Lab staff with wet hands clamp an ultrasound probe to a robot's bracket with this part and two M4 thumb screws, and however hard they turn them, the probe must not be crushed. Take the upper screw on the bracket's flat face as datum, x toward the probe and z toward its tip: the lower screw is at z = 37 mm, and the probe's handle lies flush with the face from x = 7.5, flat from x = 13.5, with a finger recess 1 mm deep whose floor is 39 mm long about z = 32. A rubber pad of 38 x 4 x 3 mm, centred at x = 15.5, presses in this recess; there is room from z = −7.3 to 63 and from x = −13.2 outward, and 2,000 are needed a year.

The answer to over-tightening is to let the screws press on something else. The jaw is a flat plate, 62 x 32.2 x 4.3 mm, that the thumb screws draw hard on to the bracket. Only the pad reaches the probe. A face left flat to the outer edge would also lie on the handle beyond the ends of the recess, with no gap, and a handle that stands even 0.1 mm proud would take the force of the screws. So the face is relieved by 0.5 mm from x = 7 mm to the outer edge, and a handle 0.1 mm proud only squeezes the pad by 0.1 mm more.

The pad sits in a pocket 0.9 mm deep in the relieved face. The pocket's floor lies 1.4 mm behind the face that bears on the bracket, so 1.6 mm of the pad stands out past the bracket's face. The recess takes 1 mm of that, and 0.6 mm is left as squeeze, a fifth of the pad's thickness. More torque on the screws doesn't change it.

The plate reaches 12 mm over the handle, enough to back the pad on the flat part. Behind the pocket 2.9 mm of plate remains.

Glass-filled nylon keeps the plate stiff between screws and pad. It moulds in a simple tool that opens across the plate, with 1.5° of draft. The 4.5 mm screw holes are plain, and the outer edge is rounded to 1.5 mm for the fingers.

The model, in build123d:

```python
"""Probe jaw. The knobs draw it flat on the bracket, and the squeeze of its pad holds the probe. Its face is relieved over the probe's handle, so that only the pad touches this.
The brief's datum, the upper screw on the bracket's face, lies at (59.5, -26, 53). X and Z run as in the brief, and the plate rises from the face toward -Y."""

from build123d import *

CORE_DRAFT = 1.5
BOX_W = 92.6
PROBE_Y = -15
PROBE_T = 22
CLAMP_OUT = 76
KNOB_X = 59.5
KNOB_Z = (53, 90)
JAW_T = 4.3
JAW_Z = (46, 108)
RELIEF, RELIEF_X = 0.5, KNOB_X + 7  # depth, and where it starts, between the bracket's face and the probe's handle
PAD, PAD_SQUEEZE, PAD_Z, PROBE_WAIST = (38, 4, 3), 0.6, 85, 1  # the jaw's pad lies in the probe's finger grip
PAD_AT = Pos(CLAMP_OUT - 1, PROBE_Y - PROBE_T / 2 + PROBE_WAIST + PAD_SQUEEZE - PAD[2], PAD_Z) * Location(Plane.ZX)
CLEAR = {2: 2.4, 2.5: 2.9, 3: 3.4, 4: 4.5, 5: 5.5, 6: 6.6}
UP = (Align.CENTER, Align.CENTER, Align.MIN)


def facing_y(x, y, z, way):
    """A place whose Z looks along +Y or -Y."""
    return Pos(x, y, z) * Rot(-90 * way, 0, 0)


def across_probe(y=0):
    """A plane at y from the probe's middle, whose normal looks to the front."""
    return Plane.XZ.offset(-PROBE_Y - y)


def pad_pocket():
    with BuildPart() as pocket:
        with Locations(PAD_AT):
            Box(PAD[0] + 1, PAD[1] + 1.5, PAD[2], align=UP)
    return pocket.part


heel, lip, length = BOX_W / 2 + 0.5, CLAMP_OUT + 3, JAW_Z[1] - JAW_Z[0]
with BuildPart() as jaw:
    with BuildSketch(across_probe(-PROBE_T / 2)):
        with Locations((heel, JAW_Z[0])):
            RectangleRounded(lip - heel, length, 3, align=Align.MIN)
    extrude(amount=JAW_T, taper=CORE_DRAFT)
    fillet(jaw.edges().group_by(Axis.Y)[0], 1.5)
    with Locations((RELIEF_X, PROBE_Y - PROBE_T / 2, PAD_Z)):  # the relief runs out at the outer edge and both ends
        Box(lip - heel, 2 * RELIEF, 2 * length, align=(Align.MIN, Align.CENTER, Align.CENTER), mode=Mode.SUBTRACT)
    add(pad_pocket(), mode=Mode.SUBTRACT)
    with Locations(*[facing_y(KNOB_X, PROBE_Y, z, -1) for z in KNOB_Z]):
        Hole(CLEAR[4] / 2)

result = jaw.part
```
